Two air cylinders hang behind an upright arm of 60 mm square tube, and this bracket carries their mountings. From its middle, on the tube's rear face, the mountings' feet are centred 62 mm to either side. Each foot is 64 mm wide, 54 high and 8 thick, with four M8 screws at ±23 mm across and ±18 mm up and down. Each cylinder pushes or pulls upright with 2.4 kN on a line 67 mm behind the tube's face. A level gusset, 8 mm thick, runs from each side of the tube to the bracket's back at mid height. The feet must come off for service. 40 a year, indoors.

The feet lie wholly outside the 60 mm tube, so the bracket is a cross plate: 232 × 62 mm, welded to the tube's back and propped by the gussets.

Thickness follows from the threads. A cylinder's line of force is 55 mm from the plate's outer face, so it tips the foot with 2.4 kN × 0.055 m = 130 Nm. Over 45 mm from the foot's edge to the far pair of screws, that is about 1.4 kN in each. In 12 mm S355 an M8 thread is 1.5 diameters long, which holds that easily and needs no nuts behind.

The eight holes keep clear of the gussets, which run between the two rows. The plate is laser-cut with 6 mm corner radii. The holes are tapped after welding, so that heat and spatter don't spoil the threads.

The model, in build123d:

```python
"""Hanger plate."""

from build123d import *

HANGER_W = 232
HANGER_H = 62
HANGER_T = 12
RAM_Y = 62
CLEVIS_SCREW_Y = 23
CLEVIS_SCREW_Z = 18
CLEVIS_SCREWS = [(x, y) for x in (-CLEVIS_SCREW_Y, CLEVIS_SCREW_Y) for y in (-CLEVIS_SCREW_Z, CLEVIS_SCREW_Z)]

with BuildPart() as part:
    with BuildSketch():
        RectangleRounded(HANGER_W, HANGER_H, HANGER_T / 2)
    extrude(amount=HANGER_T)
    with Locations(*[(side * RAM_Y + x, y) for side in (-1, 1) for x, y in CLEVIS_SCREWS]):
        Hole(8 / 2)

result = part.part
```
